Inside a sealed underwater lamp, the light of a 100 W halogen bulb must be thrown forward through the window. Taking the window's inner face as datum, the aluminium lamp body has a 30 mm bore that ends 33 mm back at a shoulder with a 26 mm hole; the bulb is 11.5 mm across, lies on the axis from 3 to 29 mm back, and has a flat foot, 10 x 3.6 mm, behind it. Bulbs are changed from the front with this part in place, and it must lift out without tools once the window is off. It works dry and hot, and 120 are needed a year.

Heat rules out plated plastic, and 120 a year do not pay for a pressing tool. I turn the part from aluminium bar and polish it, so the metal itself is the mirror and there is no coating to burn off. The thick wall also passes heat to the lamp body.

The outside is 29.9 mm, a slip fit in the bore. The length is 32.9 mm: the back rests on the shoulder and the front stays 0.1 mm behind the window, which therefore holds it in without being pressed by it.

The inside opens from 14 mm at the back to 27.9 mm at the front, along an arc of 80 mm radius. The rear hole lets the bulb's foot through and is 1.25 mm wider than the bulb on each side, so the glass does not touch. A flat rim 1 mm wide is left at the front.

CAD program (build123d, mm):

```python
"""Reflector. z runs back from the lamp's front, and the window's inner face is at z = 11."""

from build123d import *

SLIP = 0.1  # play across a spigot, taken off the shaft
GLASS_TO = 11
REFLECTOR_R = 15
REFLECTOR_TO = 44

outside, front = REFLECTOR_R - SLIP / 2, GLASS_TO + 0.1
with BuildPart() as reflector:
    with BuildSketch(Plane.XZ):
        with BuildLine():
            Polyline((outside - 1, front), (outside, front), (outside, REFLECTOR_TO - 0.5), (outside - 0.5, REFLECTOR_TO), (7, REFLECTOR_TO))
            RadiusArc((7, REFLECTOR_TO), (outside - 1, front), 80)
        make_face()
    revolve(axis=Axis.Z)

result = reflector.part
```
